- One half of the housing for a drone leg's worm drive; its opposite half closes it at the split plane.
- Datum: leg pivot; x outboard, y up, depth from the split, in mm.
- Pivot bush: 5 outside, flange 7 × 0.7 with its back at depth 6.9.
- Wheel: 15.2 tip radius. Worm: 5.6 tip radius. Leg fork: 5.5 half width.
- A 2.5 pin at radius 7 swings from 55° to 3° below outboard; the housing must stop it there.
- Worm axis: 19.2 from the pivot, up and inboard of it, rising outboard at 52°. Bushes of 5 and 8 outside; flanges 7 and 10, backs 5.9 below and 10.0 above the mesh.
- Gear motor: 10 × 12 × 24, from 13.6 above the mesh.
- Shell posts: x = −19 and 7, depth 13.2, tops at y = 7, for 2.9 screws.
- Battery tunnel: x = −25.
- Landing: 299 N along the worm; 35 N up, 124 outboard.
- Greased. 8,000 a year.

The landing decides the material. About the inner posts, 35 × 143 / 26 gives 192 N over two outer feet, or 96 N each. A foot 9 mm wide and 3 thick, loaded 4.3 mm from the wall, sees 31 MPa. The outer foot stands on the side plate alone, and bends it harder: 96 N, 5.3 mm from the plate's middle, on a strip 10 mm wide and 2 thick, gives up to 76 MPa. Glass-filled nylon, good for about 100 MPa when damp, carries that, and one moulding gives all the pockets.

The side plate is 2 mm thick. A round hole, 0.06 mm under size, grips the pivot bush. Half-round seats hold the worm's bushes. Behind the smaller flange, 299 N on 18.8 mm² is 16 MPa, shared with the other half.

A curved slot, 2.8 mm wide, lets the pin swing, and its ends stop the leg. The motor's pocket keeps it from turning, and is open at the far end for its leads. The feet's slots are open-ended. The housing is cut off at x = −24.5, beside the tunnel. Three bosses with 1.8 mm pilots take the screws from the other half.

The model, in FreeCAD:

```python
"""Retract case. The finished half lies below z = 0: its depth from the split runs along -z."""

import math
import FreeCAD as App
import Part
from FreeCAD import Vector

SEAM = 222  # the joint between the shells, over the floor
PILOT = 1.8
BIG_CLEAR = 3.1
FOOT_D = 25
LEG_L = 215.5
SPLAY = 35
RETRACT = 52
LEG_Z = FOOT_D / 2 + LEG_L * math.cos(math.radians(SPLAY))
MODULE = 0.8
TEETH = 36
WORM_D = 9.6
WORM_TIP = WORM_D / 2 + MODULE
CENTRES = (MODULE * TEETH + WORM_D) / 2
WORM_TILT = 52
WORM_SHOULDERS = (-5.2, 9)
GEARMOTOR_AT = 13.6
GEARMOTOR_L = 24
GEARMOTOR_TAGS = 1.8
PIVOT_PIN = 3
DRIVE_PIN_D = 2.5
DRIVE_PIN = 7
CASE_IN, CASE_OUT, STOP_SLOT = 6.9, 8.9, 2.8  # the retract case's side plates, and the slots in which the drive pin runs
CASE_BACK = -24.5  # it ends here, beside the battery
BUSH, HUB_BUSH = (PIVOT_PIN, 5, 2.7, 7, 0.7), (6, 8, 3.5, 10, 1)  # bore, outside, length, flange and its thickness
BUSH_PRESS, END_PLAY = 0.06, 0.03
CASE_SCREWS = [(11, 28.4), (33, 28.4), (19, 10)]  # along the worm, and across
CASE_EARS, CASE_EAR, EAR_Y, EAR_Z = (-19, 7), (9, 3), 13.2, -26  # the two rows of feet, a foot's width and thickness


def hull(rounds, z):
    """The outline around circles (x, y, radius), given counterclockwise."""
    turns = []
    for (x0, y0, r0), (x1, y1, r1) in zip(rounds, rounds[1:] + rounds[:1]):
        gap = math.hypot(x1 - x0, y1 - y0)
        turns.append(math.atan2(y1 - y0, x1 - x0) - math.acos((r0 - r1) / gap))

    def point(i, angle):
        x, y, r = rounds[i]
        return Vector(x + r * math.cos(angle), y + r * math.sin(angle), z)

    edges = []
    for i, (x, y, r) in enumerate(rounds):
        first = turns[i - 1]
        last = first + (turns[i] - first) % (2 * math.pi)
        circle = Part.Circle(Vector(x, y, z), Vector(0, 0, 1), r)
        edges.append(Part.ArcOfCircle(circle, first, last).toShape())
        edges.append(Part.LineSegment(point(i, last), point((i + 1) % len(rounds), last)).toShape())
    return Part.Wire(edges)


def shell(rounds, inset):
    """A rounded body through the case's depth, widest at its outer face."""
    slim = [(x, y, r - inset) for x, y, r in rounds]
    return Part.makeLoft([hull(slim, 0), hull(rounds, CASE_OUT)], True, True)


def slab(size, height, taper, x):
    """A rectangle centred at x, drawn up from z = 0 and narrowing by its draft."""
    wires = []
    for z in (0, height):
        inset = z * math.tan(math.radians(taper))
        a, b = size[0] / 2 - inset, size[1] / 2 - inset
        wires.append(Part.makePolygon([Vector(x - a, -b, z), Vector(x + a, -b, z), Vector(x + a, b, z),
                                       Vector(x - a, b, z), Vector(x - a, -b, z)]))
    return Part.makeLoft(wires, True, True)


TILT = App.Placement(Vector(0, 0, 0), App.Rotation(Vector(0, 0, 1), WORM_TILT))
WORM_FRAME = TILT * App.Placement(Vector(0, CENTRES, 0), App.Rotation())  # in the case: x along the worm, from the mesh
CASE_BOSSES = [TILT.multVec(Vector(a, b, 0)) for a, b in CASE_SCREWS]
EAR_LEVEL = SEAM + EAR_Z - LEG_Z


def retract_case(hole):
    """Half the case round gear motor and worm."""
    near, far = WORM_SHOULDERS[0] - END_PLAY - BUSH[4], WORM_SHOULDERS[1] + END_PLAY + HUB_BUSH[4]  # the walls behind the bushes' flanges
    start, end, width = near - 3.5, GEARMOTOR_AT + GEARMOTOR_L + GEARMOTOR_TAGS, 15
    inset = CASE_OUT * math.tan(math.radians(0.6))

    side = width / 2 - 2
    housing = shell([(start + 2, -side, 2), (end - 2, -side, 2), (end - 2, side, 2), (start + 2, side, 2)], inset)
    housing = housing.transformed(WORM_FRAME.toMatrix())
    back = Part.makePolygon([Vector(CASE_BACK + inset, 0, 0), Vector(CASE_BACK, 0, CASE_OUT),
                             Vector(CASE_BACK - 10, 0, CASE_OUT), Vector(CASE_BACK - 10, 0, 0),
                             Vector(CASE_BACK + inset, 0, 0)])
    housing = housing.cut(Part.Face(back).extrude(Vector(0, 30, 0)))

    bosses = []
    for a, b in CASE_SCREWS:
        boss = shell([(a, b, 2.7), (a, b + math.copysign(3, CENTRES - b), 2.7)], inset)
        bosses.append(boss.transformed(TILT.toMatrix()))

    play = math.degrees((STOP_SLOT - DRIVE_PIN_D) / 2 / DRIVE_PIN) - 0.1
    stops = [math.radians(SPLAY - 90 + turn) for turn in (play, RETRACT / 2, RETRACT - play)]
    rounds = [(DRIVE_PIN * math.cos(a), DRIVE_PIN * math.sin(a), STOP_SLOT / 2 + 2) for a in stops]
    rounds.append((CASE_EARS[1], EAR_LEVEL + CASE_EAR[1] / 2, CASE_EAR[0] / 2 + 0.5))
    for a in (CASE_SCREWS[2][0], start + 5.4):
        p = WORM_FRAME.multVec(Vector(a, -2, 0))
        rounds.append((p.x, p.y, CASE_EAR[0] / 2 + 0.5))
    web = Part.Face(hull(rounds, CASE_IN)).extrude(Vector(0, 0, CASE_OUT - CASE_IN))

    ears = []
    for x in CASE_EARS:  # slotted feet
        ear = Part.makeBox(CASE_EAR[0], CASE_EAR[1], 8, Vector(x - CASE_EAR[0] / 2, EAR_LEVEL, CASE_OUT - 0.3))
        ear = ear.cut(Part.makeCylinder(BIG_CLEAR / 2, CASE_EAR[1], Vector(x, EAR_LEVEL, EAR_Y), Vector(0, 1, 0)))
        ear = ear.cut(Part.makeBox(BIG_CLEAR, CASE_EAR[1], 6, Vector(x - BIG_CLEAR / 2, EAR_LEVEL, EAR_Y)))
        ears.append(ear)

    case = housing.multiFuse(bosses + [web] + ears).removeSplitter()

    gear_r = MODULE * (TEETH + 4) / 2
    case = case.cut(Part.makeCone(gear_r, gear_r - CASE_IN * math.tan(math.radians(1)), CASE_IN))

    pockets = [
        slab((far - near, 2 * WORM_TIP + 0.8), CASE_IN - 0.5, 0.5, (far + near) / 2),
        slab((GEARMOTOR_L + 0.3, 10.3), 6.1, 0.6, GEARMOTOR_AT + GEARMOTOR_L / 2),
        slab((6, 6), 5.6, 1, end),  # open for the motor's rear boss, tags and leads
        Part.makeCylinder(BUSH[1] / 2, 1 - start, Vector(0, 0, 0), Vector(-1, 0, 0)),
        Part.makeCylinder(HUB_BUSH[1] / 2, GEARMOTOR_AT, Vector(GEARMOTOR_AT, 0, 0), Vector(-1, 0, 0)),
    ]
    for pocket in pockets:
        case = case.cut(pocket.transformed(WORM_FRAME.toMatrix()))

    # its ends stop the leg, down and up
    up = Vector(0, 0, 1)
    first, last = stops[0], stops[2]
    centre = Vector(0, 0, CASE_IN)
    low = Vector(DRIVE_PIN * math.cos(first), DRIVE_PIN * math.sin(first), CASE_IN)
    high = Vector(DRIVE_PIN * math.cos(last), DRIVE_PIN * math.sin(last), CASE_IN)
    slot = Part.Wire([
        Part.ArcOfCircle(Part.Circle(centre, up, DRIVE_PIN + STOP_SLOT / 2), first, last).toShape(),
        Part.ArcOfCircle(Part.Circle(high, up, STOP_SLOT / 2), last, last + math.pi).toShape(),
        Part.ArcOfCircle(Part.Circle(centre, up, DRIVE_PIN - STOP_SLOT / 2), first, last).toShape(),
        Part.ArcOfCircle(Part.Circle(low, up, STOP_SLOT / 2), first + math.pi, first + 2 * math.pi).toShape(),
    ])
    case = case.cut(Part.Face(slot).extrude(Vector(0, 0, CASE_OUT - CASE_IN)))

    case = case.cut(Part.makeCylinder((BUSH[1] - BUSH_PRESS) / 2, 12))
    for p in CASE_BOSSES:
        case = case.cut(Part.makeCylinder(hole / 2, 12, p))
    return case.removeSplitter()


result = retract_case(PILOT).mirror(Vector(0, 0, 0), Vector(0, 0, 1))
Part.show(result)
```
